- Closes a hole of 50 mm radius in the driven end wall of a litter drum, from inside. It clamps the wall's two halves against a gear outside.
- Datum: drum axis, Z up; heights count outward from y = -197 mm.
- Wall: 2.3 mm thick, a 2° cone. Its inner face is at height 0.5 at radius 62. Within 36 mm of the middle plane, flats for draft set it about 0.4 mm further out there.
- Gear: backs the wall with a ring at radius 60 to 61.4. Four thread-forming screws of 2.6 mm come through it from outside at radius 41, at 45°, 135°, 225° and 315°. Their seats face the cap at height 8.5, in sockets 6 mm across, and the screws reach 7.8 mm past them.
- The halves meet in a seam in the middle plane. It must be covered from the hole down to a pad's brim at z = -126.5, and must not draw liquid in.
- Litter and wet paws touch it. It goes in through a 245 mm entrance.
- Quantity: 30,000 a year.

The clamp works only if the cap presses where the gear's ring stands. So I make the cap 62 mm in radius, and its rim bears on the wall right opposite that ring. By the seam the wall has its flats, and a rim that kept to the plain cone would stand 0.3 to 0.45 mm clear of the very edges it must clamp. So within 35 mm of the middle plane, above and below the hole, the rim is raised to the flats and follows their slope.

It is an ABS moulding, 2.2 mm thick, with its smooth face toward the cat and 5 mm proud of the wall. A low collar of 49.7 mm radius centres it in the hole and holds both halves in line. Four bosses, 5.6 mm across, reach out toward the gear's seats and take the screws from outside, so the chamber side has no heads. If they met the seats just as the rim meets the wall, nothing would be left to pull the rim tight, and a small moulding error could leave it loose. So they end at height 8.1, 0.4 mm short of the seats, and the screws still reach 7.4 mm into them.

An apron 84 mm wide runs down over the seam to the pad's brim. It touches the wall only by a rib along each side and otherwise stands 1.5 mm off, because a tight gap would draw liquid to the seam.

CAD program (CadQuery, mm):

```python
"""Centre cap. Closes the centre hole from inside and holds both side shells against the gear's ring. Z is the height, outward from the drum's y = -197; Y points up."""

import cadquery as cq
from math import cos, radians, sin, tan

DRUM_R = 239
DRUM_ARCS = ((950, 5), (260, 22), (62, 88))  # the end walls run on as 2 degree cones, for draft
END_Y = 197  # end wall, at the edge of the gear's flange
WALL = 2.3
THIN = 2.2  # wall of the pieces inside
RIB = 1.4
DRAFT = 0.6
EASE_W = 36  # band by the middle plane where the wall's inside has flats for draft
PILOT = 2.3
SMALL_PILOT = 2
SEAT = 2.2
PILOT_DEPTH = 8.5
FLANGE_R = 140
STUD_R = 41
STUD_ANGLES = (45, 135, 225, 315)
STUD_SEAT = 10.7
CAP_HOLE_R, CAP_R, CAP_H = 50, 62, 5
CAP_PILOT_H, CAP_PILOT_T, CAP_BOSS_D = 2.7, 1.8, 5.6
CAP_PULL = 0.4  # the bosses end this far short of the gear's seats, so that the screws pull the rim tight
APRON_W, APRON_GAP = 84, 1.5  # it covers the shells' seam down to the pad, and stands off it so that no liquid creeps in
PAD_TOP = -126.5


def polar(r, angle):
    return r * cos(radians(angle)), r * sin(radians(angle))


def profile(radius, arcs, inset):
    """Points (y, r) on a run of tangent arcs, from the crown to the start of the end wall."""
    y, r, start, points = 0, radius - inset, 0, [(0, radius - inset)]
    for size, end in arcs:
        size -= inset
        for slope in (start + (end - start) * k / 6 for k in range(1, 7)):
            points.append((y + polar(size, slope)[1] - polar(size, start)[1], r + polar(size, slope)[0] - polar(size, start)[0]))
        (y, r), start = points[-1], end
    return points


def end_wall(r, inset=0):
    """How far from the middle the drum's conical end lies at this radius."""
    y, corner = profile(DRUM_R, DRUM_ARCS, inset)[-1]
    return y + (corner - r) / tan(radians(DRUM_ARCS[-1][1]))


def peg(d, length, draft=DRAFT):
    """A round boss or core pin that is d across on z = 0 and widens down to -length; a negative draft narrows it."""
    cone = cq.Solid.makeCone(d / 2, d / 2 + length * tan(radians(draft)), length, dir=cq.Vector(0, 0, -1))
    return cq.Workplane(obj=cone)


def pilot_hole(d=PILOT, depth=PILOT_DEPTH):
    """The cored hole for a thread-forming screw, down from z = 0, with its lead-in."""
    lead_in = cq.Solid.makeCone(d / 2 + 0.4, d / 2 - 0.1, 0.5, dir=cq.Vector(0, 0, -1))
    return peg(d, depth, -DRAFT).union(cq.Workplane(obj=lead_in))


def turned(points):
    """A solid of revolution about Z from its (r, z) outline."""
    return cq.Workplane("XZ").polyline(points).close().revolve(360, (0, 0, 0), (0, 1, 0))


seat = lambda r: end_wall(r, WALL) - END_Y
face = seat(CAP_R) - CAP_H
cap = turned([
    (0, face), (CAP_R - 4, face), (CAP_R, seat(CAP_R) - 1), (CAP_R, seat(CAP_R)), (CAP_R - 2.6, seat(CAP_R - 2.6)), (CAP_R - 5, face + THIN),
    (CAP_HOLE_R - 0.2, face + THIN), (CAP_HOLE_R - 0.3, CAP_PILOT_H - 0.5), (CAP_HOLE_R - 0.8, CAP_PILOT_H),
    (CAP_HOLE_R - CAP_PILOT_T, CAP_PILOT_H), (CAP_HOLE_R - CAP_PILOT_T - 0.1, face + THIN), (0, face + THIN),
]).faces("<Z").edges().fillet(3)


def apron(inner, off, width):
    """A strip under the end wall, off thick, from the radius inner down to the pad."""
    strip = turned([(inner, seat(inner) - off), (FLANGE_R, seat(FLANGE_R) - off), (FLANGE_R, seat(FLANGE_R)), (inner, seat(inner))])
    band = cq.Workplane("XY").box(width, -PAD_TOP, 20, centered=(True, False, True)).translate((0, PAD_TOP, 0))
    return strip.intersect(band)


# Apron: it lies on the wall by a rib down each side, and ends on the pad's brim
cap = cap.union(apron(CAP_R - 3, APRON_GAP + THIN, APRON_W))
cap = cap.cut(apron(CAP_R + 0.1, APRON_GAP, APRON_W - 2 * RIB))

# By the seam the rim is raised to the wall's flats
sections = []
for x in (1 - EASE_W, 0, EASE_W - 1):
    flat = lambda y: seat(y) + (EASE_W - abs(x)) * tan(radians(DRAFT)) + 0.05
    outline = [(-CAP_R, face), (CAP_R, face), (CAP_R, flat(CAP_R)), (0, flat(0)), (-CAP_R, flat(CAP_R))]
    sections.append(cq.Wire.makePolygon([cq.Vector(x, y, z) for y, z in outline], close=True))
flats = cq.Workplane(obj=cq.Solid.makeLoft(sections, True))
rim = turned([(CAP_R - 2.5, 0), (CAP_R - 0.1, 0), (CAP_R - 0.1, 3), (CAP_R - 2.5, 3)])
cap = cap.union(flats.intersect(rim))

# Bosses for the screws
top = STUD_SEAT - SEAT - CAP_PULL
for a in STUD_ANGLES:
    spot = (*polar(STUD_R, a), top)
    cap = cap.union(peg(CAP_BOSS_D, top - face - 1).translate(spot))
    cap = cap.cut(pilot_hole(SMALL_PILOT, 9).translate(spot))

result = cap
```
